The visible frame round the touchscreen on a robot's chest. It hangs on the display and carries only itself and some small sensors.

Datum: middle of the lower front edge; u runs up the glass, depth goes back from it.
- Glass: 376 x 642 mm, corners 4 mm, lower edge at u = 31, flush with the front.
- Back covers meet its rear rim at 68 mm depth: 400 mm wide, top at u = 904 in the middle, falling 3° to each side and continuing a 115 mm curve.
- The neck, with its clearance, reaches forward to 51 mm depth at the top, 45 mm either side at the rim.
- Ultrasonic sensors, 18 mm holes: in front at u = 17, ±148 and ±171 from the middle; on each side at 33 mm depth, u = 58 and 88.
- Four microphones, 15 mm holes, 33 mm apart, at u = 783.
- Depth sensor, 12 mm hole, underside, 33 mm depth.
- Six blocks are glued inside its side walls, three a side at u = 130, 440 and 600, and screwed to the display.
- Visitors knock it. 60 a year.

A shell about 0.9 m tall, at 60 a year, calls for a cheap mould. So this is vacuum-formed ABS with a 2.5 mm wall, then trimmed, drilled and painted.

Forming sets the shape: an open tray, 68 mm deep, whose sides and underside flare 3° toward the rim so that it leaves the mould. It is 400 mm wide at the rim and about 393 at the face. Edges are rounded to 6 mm, which suits forming and is kind to hands.

The window is cut 0.5 mm larger than the glass on every side. That leaves a border of only 8 mm beside it, so the screen fills the chest. At the top, a notch 100 mm wide starts at 51 mm depth and lets the neck through. All sensor holes are drilled after forming, square to the face they sit in.

The part in CadQuery (millimetres):

```python
"""Chest front."""

import math
import cadquery as cq

DRAFT = 3  # of the formed shells at their rims
SONAR_HOLE = 18
SCREEN_LEAN = 19
SCREEN = cq.Location((-316, 0, 491), (0, 1, 0), SCREEN_LEAN)
SCREEN_HALF, SCREEN_DEEP, CHEST_EDGE = 200, 68, 6  # widest at its rim
CHEST_WALL = 2.5
CHEST_TOP = 1324
BROW_R = 115
CROWN = 3  # draft of the back covers
GLASS_W, GLASS_H, GLASS_LOW, GLASS_R, GLASS_GAP = 376, 642, 31, 4, 0.5
BEZEL_SONAR_Y, BEZEL_SONAR_U = (-171, -148, 148, 171), 17
SIDE_SONAR_DEPTH, SIDE_SONAR_U = 33, (58, 88)
MIC_PITCH, MIC_U, MIC_HOLE = 33, 783, 15
DEPTH_EYE_HOLE = 12
NOTCH_DEPTH, NOTCH_HALF = 51, 50  # room for the neck in the chest front


def block(x0, x1, y0, y1, z0, z1):
    """A box between two corners."""
    return cq.Workplane(origin=(x0, y0, z0)).box(x1 - x0, y1 - y0, z1 - z0, centered=False)


def tan(degrees):
    return math.tan(math.radians(degrees))


def in_screen(x, z):
    """Depth and height on the glass of a point in the side view."""
    point = (SCREEN.inverse * cq.Location((x, 0, z))).toTuple()[0]
    return point[0], point[2]


def chest_section(y, inset, deep):
    """The side profile of the screen housing at y. The top falls away from the middle."""
    fall = inset + y * tan(CROWN)
    top_x, top_z = in_screen(0, CHEST_TOP - fall)
    brow = cq.Vector(inset, y, top_z + (inset - top_x) * tan(SCREEN_LEAN))
    corners = [
        brow,
        cq.Vector(deep, y, top_z + (deep - top_x) * tan(SCREEN_LEAN)),
        cq.Vector(deep, y, inset - deep * tan(DRAFT)),
        cq.Vector(inset, y, inset - inset * tan(DRAFT)),
    ]
    face = cq.Face.makeFromWires(cq.Wire.makePolygon(corners, close=True))
    corner = min(face.Vertices(), key=lambda vertex: (vertex.Center() - brow).Length)
    return face.fillet2D(BROW_R - fall, [corner]).outerWire()


def chest(inset, deep):
    """The right half of the chest as one solid, running on past the middle."""
    side = cq.Plane((SCREEN_DEEP, SCREEN_HALF - inset, 0), (0, 0, 1), (-tan(DRAFT), 1, 0))
    sections = [chest_section(y, inset, deep) for y in (-16 - inset, SCREEN_HALF + 20)]
    body = cq.Workplane(obj=cq.Solid.makeLoft(sections, True))
    body = body.cut(cq.Workplane(side).rect(3000, 3000).extrude(100))
    foot = body.edges(cq.selectors.NearestToPointSelector((inset, SCREEN_HALF / 2, inset)))
    return body.faces(">Y").edges("not >X").add(foot).fillet(CHEST_EDGE - inset)


def screen_housing(inset, deep):
    """The front of the chest as one solid, down to a depth behind the glass."""
    half = chest(inset, 2 * SCREEN_DEEP).intersect(block(-9, deep, 0, 300, -50, 1000))
    return half.mirror("XZ", union=True)


def drill(plane, points, diameter):
    """Drills through the wall, centred on its outer face."""
    return cq.Workplane(plane).pushPoints(points).circle(diameter / 2).extrude(CHEST_WALL + 0.2, both=True)


# window for the cover glass
window = (
    cq.Workplane("YZ", origin=(0, 0, GLASS_LOW + GLASS_H / 2))
    .rect(GLASS_W + 2 * GLASS_GAP, GLASS_H + 2 * GLASS_GAP)
    .extrude(CHEST_WALL + 0.2, both=True)
    .edges("|X")
    .fillet(GLASS_R)
)

front = cq.Plane.named("YZ")
bezel_sonars = drill(front, [(y, BEZEL_SONAR_U) for y in BEZEL_SONAR_Y], SONAR_HOLE)
mics = drill(front, [((k - 1.5) * MIC_PITCH, MIC_U) for k in range(4)], MIC_HOLE)

wide = SCREEN_HALF - (SCREEN_DEEP - SIDE_SONAR_DEPTH) * tan(DRAFT)
aside = cq.Plane((SIDE_SONAR_DEPTH, wide, 0), (0, 0, 1), (-tan(DRAFT), 1, 0))
side_sonars = drill(aside, [(u, 0) for u in SIDE_SONAR_U], SONAR_HOLE)

# it looks at the floor ahead
below = cq.Plane((SIDE_SONAR_DEPTH, 0, -SIDE_SONAR_DEPTH * tan(DRAFT)), (0, 1, 0), (-tan(DRAFT), 0, -1))
depth_eye = drill(below, [(0, 0)], DEPTH_EYE_HOLE)

result = (
    screen_housing(0, SCREEN_DEEP)
    .cut(screen_housing(CHEST_WALL, SCREEN_DEEP + 15))
    .cut(window)
    .cut(block(NOTCH_DEPTH, SCREEN_DEEP, -NOTCH_HALF, NOTCH_HALF, MIC_U, 1000))
    .cut(bezel_sonars)
    .cut(mics)
    .cut(side_sonars)
    .cut(side_sonars.mirror("XZ"))
    .cut(depth_eye)
)
```
